Design the sheet that closes one end of a three-pole rotor core, 6 mm long and built from twelve equal sheets; the other eleven will take its outline. The core turns at 3,900 rpm inside a two-pole magnet with a 25 mm bore, on a shaft with a 2.25 mm knurl and 2.015 mm journals. Each pole carries a coil 2.2 mm thick over a 0.65 mm liner. The next sheet has three pegs, 1.5 mm across and 0.25 mm high, 7 mm from the axis on the poles' centre lines; they must grip here, yet nothing may stand out or join this core to the one stamped before it. 100,000 a year.

Twelve sheets in 6 mm means 0.5 mm electrical steel. The flux alternates at 3,900 / 60 = 65 Hz, for which that thickness is usual. The sheet is pierced and blanked in a progressive die.

The core is 24.2 mm across and leaves a 0.4 mm air gap. The teeth are 4 mm wide. The hub is 6 mm across with a 2.2 mm bore, so each side has 1.9 mm of steel, about half a tooth, for the flux that splits there. The bore clears the journals and bites on the knurl by 0.05 mm.

Each pole shoe spans 104°, which leaves 16° between shoes for the winding wire. Its inner side is flat for 10 mm and backs the coil and liner, 4 + 2 × (0.65 + 2.2) = 9.7 mm wide.

At the pegs this sheet has plain 1.5 mm through holes. The next sheet's pegs enter them size for size and end inside the thickness. To make them grip, the die's stacking pins press on the pegs from behind and swell them in the holes. With no pegs of its own, the sheet can't clinch to the previous core.

The model, in FreeCAD:

```python
"""End lamination. The first sheet of each stack is pierced where the others are half sheared, so the core ends flat."""

import math
import FreeCAD as App
import Part
from FreeCAD import Vector


def polar(radius, angle):
    return (radius * math.cos(math.radians(angle)), radius * math.sin(math.radians(angle)))


CLEAR = 0.1
MAGNET_BORE = 25
POLES = (0, 120, 240)
AIR_GAP = 0.4
CORE_D = MAGNET_BORE - 2 * AIR_GAP
SHEET_T = 0.5
CORE_BORE = 2.2
PEG_R = 7
PEG_D = 1.5
YOKE_D, TOOTH_W = 6, 4
SHOE_X, SHOE_FLAT, SHOE_ARC = 9.6, 10, 104
SHOE_TIP, SHOE_CORNER = 1.1, 0.3


def lamination():
    half = [(0, TOOTH_W / 2), (SHOE_X, TOOTH_W / 2), (SHOE_X, SHOE_FLAT / 2), polar(CORE_D / 2 - SHOE_TIP, SHOE_ARC / 2), polar(CORE_D / 2, SHOE_ARC / 2)]
    points = [Vector(x, -y, 0) for x, y in reversed(half)] + [Vector(x, y, 0) for x, y in half]
    arc = Part.Arc(points[-1], Vector(CORE_D / 2, 0, 0), points[0]).toShape()
    profile = Part.Wire(Part.makePolygon(points).Edges + [arc])
    pole = Part.Face(profile).extrude(Vector(0, 0, SHEET_T))
    corners = [
        e for e in pole.Edges
        if e.BoundBox.ZLength > SHEET_T / 2
        and math.hypot(e.CenterOfMass.x, e.CenterOfMass.y) > math.hypot(SHOE_X, SHOE_FLAT / 2) + CLEAR
    ]
    pole = pole.makeFillet(SHOE_CORNER, corners)

    yoke = Part.makeCylinder(YOKE_D / 2, SHEET_T)
    poles = [pole.rotated(Vector(0, 0, 0), Vector(0, 0, 1), angle) for angle in POLES]
    return yoke.multiFuse(poles).removeSplitter()


sheet = lamination()
sheet = sheet.cut(Part.makeCylinder(CORE_BORE / 2, SHEET_T))
for angle in POLES:
    sheet = sheet.cut(Part.makeCylinder(PEG_D / 2, SHEET_T, Vector(*polar(PEG_R, angle), 0)))

result = sheet
Part.show(result)
```
